- Couples a ball nut to the cross-tie of a travelling bridge, and meets the end buffers.
- Datum: the tie's underside, on the screw's centre plane. The screw axis runs 48 mm below it; stacked tolerances can shift it a few tenths up, down or sideways.
- Tie threads: four M5, 16 apart along the screw and 76 across.
- Ball nut: body 28 dia, 42 long including a 10 mm flange; four M5 on a 38 mm circle at 45°; flange 20 mm high above the axis.
- Buffers: 15 dia, axis 17 mm below the tie, faces 436 mm apart. Travel must be 406 mm.
- Thrust: 500 N rated, 1,000 N peak, both ways.
- Made 150 times a year.

The buffers settle the length: 436 - 406 = 30 mm. I mill a T-shaped block from 6061. A 12 mm flange, 96 mm wide, meets the tie, and a 52 mm body hangs below it with a 28.04 mm bore for the nut.

The tie and the screw never line up exactly, and a doweled block would bend the screw. So the block has no dowels. Its four holes are 7 mm for M5 screws, which lets it move 1 mm any way sideways. Each screw needs a 10 mm washer, since its 8.5 mm head alone no longer covers the hole at full shift. The block's top is 47 mm above the axis, leaving a nominal 1 mm for a shim chosen at assembly.

At 1,000 N the thrust tips the block with 47 N m. Pivoting on its edge, the far pair of screws, 23 mm away, takes about 0.9 kN each, well under an M5's preload. The body runs up to the flange at full width, so both buffers meet solid metal above the nut's flange.

The model, in CadQuery:

```python
"""Nut block. z points up, and the tie's underside lies at z = 164; x runs along the screw, whose centre plane is y = 0."""

import math
import cadquery as cq

SIDES = (-1, 1)
PITCH = {2.5: 0.45, 3: 0.5, 4: 0.7, 5: 0.8, 6: 1, 8: 1.25}
LEAD_IN = 0.5
SHIM = 1
TIE_Z = (164, 178)
Y_SCREW_Z = 116
NUT_BLOCK_X, NUT_BLOCK_Y, NUT_BODY_Y, NUT_FLANGE = (24, 54), 48, 26, 12
NUT_BLOCK_SCREW_AT = [(x, s * 38) for x in (31, 47) for s in SIDES]
NUT_BLOCK_Z, NUT_BLOCK_HOLE = TIE_Z[0] - SHIM, 7  # the block is set sideways in its holes, and in height by its shim
NUT_D = 28
NUT_CIRCLE = 38
NUT_AT = [(NUT_CIRCLE / 2 * math.cos(math.radians(a)), NUT_CIRCLE / 2 * math.sin(math.radians(a))) for a in (45, 135, 225, 315)]


def tapped(d, depth):
    """A hole along -x that ends in the drill's point; its pilot is drilled further."""
    pilot = round(d - PITCH[d], 2)
    end = depth + 2 * PITCH[d]
    tip = end + pilot / 2 / math.tan(math.radians(70))
    return (
        cq.Workplane("XY")
        .polyline([(0, 0), (0, d / 2), (-depth, d / 2), (-depth, pilot / 2), (-end, pilot / 2), (-tip, 0)])
        .close()
        .revolve(360, (0, 0, 0), (1, 0, 0))
    )


def hanger(xs, flange_y, body_y, top, flange, bottom):
    """A T-shaped block that hangs by its flange."""
    under = top - flange
    return (
        cq.Workplane("YZ", origin=(xs[0], 0, 0))
        .polyline([
            (-flange_y, top), (-flange_y, under), (-body_y, under), (-body_y, bottom),
            (body_y, bottom), (body_y, under), (flange_y, under), (flange_y, top),
        ])
        .close()
        .extrude(xs[1] - xs[0])
        .edges("|X")
        .edges(cq.selectors.BoxSelector((xs[0], -body_y - 1, under - 1), (xs[1], body_y + 1, under + 1)))
        .fillet(4.5)
    )


block = (
    hanger(NUT_BLOCK_X, NUT_BLOCK_Y, NUT_BODY_Y, NUT_BLOCK_Z, NUT_FLANGE, Y_SCREW_Z - NUT_BODY_Y)
    .faces(">X")
    .workplane(origin=(NUT_BLOCK_X[1], 0, Y_SCREW_Z))
    .cskHole(NUT_D + 0.04, NUT_D + 0.04 + 2 * LEAD_IN, 90)
    .faces(">Z")
    .workplane(origin=(0, 0, NUT_BLOCK_Z))
    .pushPoints(NUT_BLOCK_SCREW_AT)
    .hole(NUT_BLOCK_HOLE)
)
for y, z in NUT_AT:
    block = block.cut(tapped(5, 12).translate((NUT_BLOCK_X[1], y, Y_SCREW_Z + z)))

result = block
```
